- Middle section of a car servo's body; it surrounds the motor and carries its heat away: 15.6 W for 1.5 s, about 1 W for long.
- Datum: servo base, middle of the plan, x toward the lead.
- Covers above and below are 40.5 x 21, corner radius 2. They meet this part at z 22.6 and 2.6.
- The gear deck, 38.6 x 19.1, rests in it at z 21. The bottom cover's spigot, of the same plan, rises to z 3.6.
- Motor: 17.4 diameter, axis at x -9.2, z 2.9 to 21.
- Sensor, its wires, plug and board parts: x 2 to 15 within y ±8.4, on to x 18.9 within y ±3.5.
- Four 2 mm screws pass through at x ±17.5, y ±7.75.
- A lead grommet needs a 5.6 x 3 opening in the end wall, centred at z 3.3.
- 20,000 a year.

Heat decides the material: 6063 aluminium conducts hundreds of times better than a moulding plastic. The section is constant over its 20 mm height, so it is extruded, sawn and finished on the mill, then anodised black.

The die forms one void: a 17 mm motor core that opens through an 8 mm neck into the sensor pocket. Milling opens the core to 17.5, which leaves 0.05 round the can for heat paste and 1.75 of wall at the sides.

Round the pocket the end wall is 1.2 and the side walls are 1.6. Rebates 1 mm deep below and 1.6 above leave an outer wall of 0.8. They give the deck and the spigot 0.15 of play a side, and the deck a ledge at z 21. The screw holes are 2.2. The grommet's opening is milled from the lower edge, so the cover closes it.

The part in CadQuery (millimetres):

```python
"""Middle case."""

import cadquery as cq

LENGTH = 40.5
WIDTH = 21
CORNER_R = 2
LOWER_SEAM, UPPER_SEAM, SEAM_BREAK = 2.6, 22.6, 0.2
WALL = 1.2
SIDE_WALL = 1.6
REBATE_WALL = 0.8
REBATE_R = 1.6
LEAD_IN = 0.3
SCREW_PITCH = (35, 15.5)  # four case screws from below
SCREW_CLEAR = 2.2
SCREW_BOSS_R = 2.2
FAST_STAGE = (0.3, 12, 45, 0.4, 20)  # each gear stage but the last: module, pinion teeth, wheel teeth, profile shift, pressure angle
LAST_STAGE = (0.4, 12, 40, 0.25, 25)  # likewise, the stage that turns the output shaft; the centre distances of the two place the motor
OUTPUT_X = LENGTH / 2 - 10.5
CENTRE_X = OUTPUT_X - LAST_STAGE[0] * (LAST_STAGE[1] + LAST_STAGE[2]) / 2
MOTOR_X = CENTRE_X - FAST_STAGE[0] * (FAST_STAGE[1] + FAST_STAGE[2]) / 2
DECK_Z = 21
MOTOR_BORE = 17.5
MOTOR_CORE = 17
POCKET_X, POCKET_NECK, POCKET_R = 0.6, 8, 0.8
RECESS_Z = 3.6
LEAD_Z = 3.3
NOTCH = (5.6, 3)
NOTCH_R = 0.5
INNER_END = LENGTH / 2 - WALL
HEIGHT = UPPER_SEAM - LOWER_SEAM


def level(z):
    return cq.Workplane("XY", origin=(0, 0, z))


def outline(low, high, inset=0.0, radius=CORNER_R):
    """The plan of the case, set in by inset, as a block from low to high."""
    return (
        level(low)
        .rect(LENGTH - 2 * inset, WIDTH - 2 * inset)
        .extrude(high - low)
        .edges("|Z")
        .fillet(radius)
    )


def room(ends, sides, boss_r):
    """The room from POCKET_X to the end wall, less the two screw bosses, which run into the corners."""
    bosses = (
        level(LOWER_SEAM)
        .center(SCREW_PITCH[0] / 2 + boss_r, 0)
        .rarray(1, SCREW_PITCH[1] + 2 * boss_r, 1, 2)
        .rect(4 * boss_r, 4 * boss_r)
        .extrude(HEIGHT)
        .edges("|Z")
        .fillet(boss_r)
    )
    return (
        level(LOWER_SEAM)
        .center(POCKET_X, 0)
        .rect(LENGTH / 2 - ends - POCKET_X, WIDTH - 2 * sides, centered=(False, True))
        .extrude(HEIGHT)
        .cut(bosses)
    )


def pocket():
    """The motor core that opens into the pocket for sensor and board parts."""
    motor = level(LOWER_SEAM).center(MOTOR_X, 0)
    core = motor.circle(MOTOR_CORE / 2).extrude(HEIGHT)
    neck = (
        level(LOWER_SEAM)
        .center(MOTOR_X, 0)
        .rect(OUTPUT_X - MOTOR_X, POCKET_NECK, centered=(False, True))
        .extrude(HEIGHT)
    )

    def is_corner(edge):
        c = edge.Center()
        return abs(c.y) > 1 and (
            c.x < POCKET_X + 1
            or c.x > INNER_END - 0.1
            or abs(c.y) > WIDTH / 2 - SIDE_WALL - 0.1
        )

    return (
        room(WALL, SIDE_WALL, SCREW_BOSS_R)
        .union(neck)
        .union(core)
        .edges("|Z")
        .filter(is_corner)
        .fillet(POCKET_R)
    )


# The section of the aluminium extrusion
middle = (
    outline(LOWER_SEAM, UPPER_SEAM)
    .faces("<Z or >Z")
    .edges()
    .chamfer(SEAM_BREAK)
    .cut(pocket())
    .cut(level(LOWER_SEAM).center(MOTOR_X, 0).circle(MOTOR_BORE / 2).extrude(HEIGHT))
)

# Rebates for the cover and the deck, screw holes and the notch of the grommet
for low, high in ((LOWER_SEAM, RECESS_Z), (DECK_Z, UPPER_SEAM)):
    middle = middle.cut(outline(low, high, REBATE_WALL, REBATE_R))

lead_in = cq.Solid.makeCone(
    MOTOR_BORE / 2,
    MOTOR_BORE / 2 + LEAD_IN,
    LEAD_IN,
    pnt=cq.Vector(MOTOR_X, 0, DECK_Z - LEAD_IN),
)
screw_holes = level(0).rarray(*SCREW_PITCH, 2, 2).circle(SCREW_CLEAR / 2).extrude(UPPER_SEAM)
notch = (
    cq.Workplane("YZ", origin=(INNER_END - 1, 0, LEAD_Z))
    .rect(*NOTCH)
    .extrude(WALL + 1)
    .edges("|X")
    .fillet(NOTCH_R)
)

result = middle.cut(cq.Workplane(obj=lead_in)).cut(screw_holes).cut(notch)
```
